This is the rear half of a display figure's trousers, glued to a front half on a flat upright joint. It helps to carry the trunk. Heights are from the floor; x is from the middle, y to the rear of the joint.

- It spans heights 156 to 694. At the joint, the front half is 148 mm wide at the bottom and about 220 mm at the top.
- Two ankle posts, 50 mm in diameter, enter 60 mm from below at x ±38, y 12. Their upper edges have a 10 mm radius.
- An M10 tie rod runs up from each post on the same axis and clamps the top with 2.3 kN. A thin nut on it, 16 mm across flats and 5 mm high, sits just below the top.
- A 10 mm conduit with the mains cord runs the whole height ahead of one rod, at x −38, y −5, and reaches the joint face.
- Four 8 × 30 mm dowels cross the joint at x ±62, height 310, and x ±86, height 620.
- The rear is in plain view and painted. Humidity varies.
- 12 a year.

The form is long, visible and needed in small numbers, so I carve it on the router from a glued pine plank. The flat joint face is the reference: grooves and sockets are cut from it first, then the outside.

Each ankle socket runs out straight to the joint, because the cutter enters there. Its upper edge repeats the post's 10 mm radius. About 10 mm of wood remains beside the post. Above it, a groove 22 mm wide and 23 mm deep lets the M10 rod and its thin nut pass freely. The post bears on the wood around that groove, roughly 1,170 mm² over both halves: 2,300 / 1,170 = 2 MPa along the grain, which pine carries easily.

The dowel holes are 16 mm deep, half a dowel plus 1 mm for glue. Each thigh has a pocket 52 × 190 mm, 36 mm deep. A round-bottomed cleft separates the legs, and the rear has no carved folds.

CAD program (CadQuery, mm):

```python
"""Legs back."""

import cadquery as cq
from math import copysign, cos, dist, hypot, pi, sin

SIDES = (1, -1)
DOWEL_D, DOWEL_L = 8, 30
ANKLE_X = 38
ANKLE_Y = 12
ANKLE_D = 50
ANKLE_TENON = 60  # the ankle's length inside the trouser leg
TURN_UP_Z = 156
SEAT_Z = 694  # the top of this half
ROD_GROOVE = (22, 23)  # width, depth
THIGH_ROOM = (16, 68, 470, 660, 36)  # from and to across, from and to in height, depth
LEGS = [(TURN_UP_Z, 74, 27, 52, 2.5, 15), (185, 73, 28, 50, 2.5, 15), (220, 74.5, 29, 51, 2.4, 16), (265, 79, 33, 55, 2.4, 18), (310, 82.5, 37, 59, 2.4, 20),
        (350, 81.5, 40, 57, 2.4, 22), (388, 80.5, 44, 52, 2.4, 23), (420, 83, 49, 50, 2.4, 25), (460, 89, 52, 53, 2.4, 25), (513, 96, 58, 58, 2.4, 25),
        (565, 102.5, 64, 64, 2.4, 24), (615, 108, 69, 72, 2.4, 21), (660, 110, 72, 80, 2.3, 14), (694, 109.5, 74, 82, 2.2, 3), (715, 108.5, 75, 82, 2.1, 0),
        (762, 102.5, 77, 78, 2.05, 0), (800, 94.5, 78, 72, 2.05, 0)]
LEG_CREST = 0.45
CUTTER_R = 10  # inside corners of the hollows


def running(lengths):
    """The running total of the lengths, from 0."""
    totals = [0]
    for length in lengths:
        totals.append(totals[-1] + length)
    return totals


def fair(rows, at):
    """The row at that first value, on curves that pass through all rows and never overshoot them."""
    k = min(max(sum(row[0] <= at for row in rows) - 1, 0), len(rows) - 2)

    def rate(i):
        i = min(max(i, 0), len(rows) - 2)
        return [(v - u) / (rows[i + 1][0] - rows[i][0]) for u, v in zip(rows[i], rows[i + 1])]

    slopes = [[2 * p * q / (p + q) if p * q > 0 else 0 for p, q in zip(rate(i - 1), rate(i))] for i in (k, k + 1)]
    h = rows[k + 1][0] - rows[k][0]
    t = (at - rows[k][0]) / h
    return [(1 + 2 * t) * (1 - t) ** 2 * a + t * (1 - t) ** 2 * h * p + t * t * (3 - 2 * t) * b + t * t * (t - 1) * h * q for a, b, p, q in zip(rows[k], rows[k + 1], *slopes)]


def stations(rows, step, end):
    """Faired rows at even steps along the outline."""
    start = rows[0][0]
    fine = [fair(rows, start + (end - start) * k / 400) for k in range(401)]
    run = running(hypot(b[0] - a[0], max(abs(v - u) for u, v in zip(a[1:], b[1:]))) for a, b in zip(fine, fine[1:]))
    count, places = round(run[-1] / step), [(s, row[0]) for s, row in zip(run, fine)]
    return [fair(rows, fair(places, run[-1] * k / count)[1]) for k in range(count + 1)]


def arch(a, b, height, fullness):
    """A section from the edge a over the crest to the edge b. Fullness 2 is an ellipse, 4 nearly square."""
    points = []
    for k in range(161):
        across = copysign(abs(cos(pi * k / 160)) ** (2 / fullness), k - 80)
        s = (1 + across) / 2
        points.append((a[0] + (b[0] - a[0]) * s, a[1] + (b[1] - a[1]) * s, height * sin(pi * (k % 160) / 160) ** (2 / fullness)))
    return points


def carving(sections, spots):
    """A loft through sections that stand on the XZ plane and rise toward +y."""
    wires = []
    for fine in sections:
        run = running(dist(a, b) for a, b in zip(fine, fine[1:]))
        points = []
        for k in range(spots + 1):
            at = run[-1] * k / spots
            i = min(sum(r <= at for r in run), len(run) - 1)
            t = (at - run[i - 1]) / (run[i] - run[i - 1])
            u, v, h = (a + (b - a) * t for a, b in zip(fine[i - 1], fine[i]))
            points.append(cq.Vector(u, h * (0 < k < spots), v))
        outline = cq.Edge.makeSpline(points, parameters=list(range(spots + 1)))
        wires.append(cq.Wire.assembleEdges([outline, cq.Edge.makeLine(points[-1], points[0])]))
    return cq.Solid.makeLoft(wires)


def mirrored(half):
    """A whole outline from its +x half."""
    return [*half, *((-p[0], *p[1:]) for p in reversed(half) if p[0])]


def pocket(u0, u1, v0, v1, depth):
    """A pocket with round corners, routed from the joint face."""
    return (
        cq.Workplane("XZ")
        .center((u0 + u1) / 2, (v0 + v1) / 2)
        .rect(abs(u1 - u0), abs(v1 - v0))
        .extrude(-depth)
        .edges("|Y")
        .fillet(CUTTER_R)
    )


def legs_form():
    """Back of the trousers: two legs that touch, with a round-bottomed cleft between them."""
    sections = []
    for z, half, _, depth, fullness, cleft in stations(LEGS, 12, SEAT_Z):
        crest = LEG_CREST * half
        flank = arch((half, z), (2 * crest - half, z), depth, fullness)[:81]
        inner = [(x, z, depth - cleft * (1 - (hypot(x, 6) - 6) / (hypot(crest, 6) - 6)) ** 2.6) for x in (crest * k / 40 for k in range(39, -1, -1))]
        sections.append(mirrored(flank + inner))
    return carving(sections, 60)


LEG_DOWELS = [(s * x, z) for s in SIDES for x, z in ((62, 310), (86, 620))]

legs = cq.Workplane(obj=legs_form())

# The ankles' sockets, and over them the ways for tie rods and conduit
socket = (  # it runs out straight toward the joint face, where the cutter comes in
    cq.Workplane("XY")
    .slot2D(2 * ANKLE_Y + ANKLE_D, ANKLE_D, 90)
    .extrude(ANKLE_TENON)
    .faces(">Z")
    .edges()
    .fillet(CUTTER_R)
)
for s in SIDES:
    legs = (
        legs.cut(socket.translate((s * ANKLE_X, 0, TURN_UP_Z)))
        .cut(pocket(s * ANKLE_X - ROD_GROOVE[0] / 2, s * ANKLE_X + ROD_GROOVE[0] / 2, TURN_UP_Z + ANKLE_TENON - 2.5 * CUTTER_R, SEAT_Z + 30, ROD_GROOVE[1]))
        .cut(pocket(s * THIGH_ROOM[0], s * THIGH_ROOM[1], *THIGH_ROOM[2:]))
    )

# Dowel holes in the flat back
r, depth = DOWEL_D / 2, DOWEL_L / 2 + 1
bit = (
    cq.Workplane("XY")
    .polyline([(0, 0), (r, 0), (r, depth), (0, depth + 0.6 * r)])
    .close()
    .revolve(360, (0, 0, 0), (0, 1, 0))
)
for x, z in LEG_DOWELS:
    legs = legs.cut(bit.translate((x, 0, z)))

result = legs
```
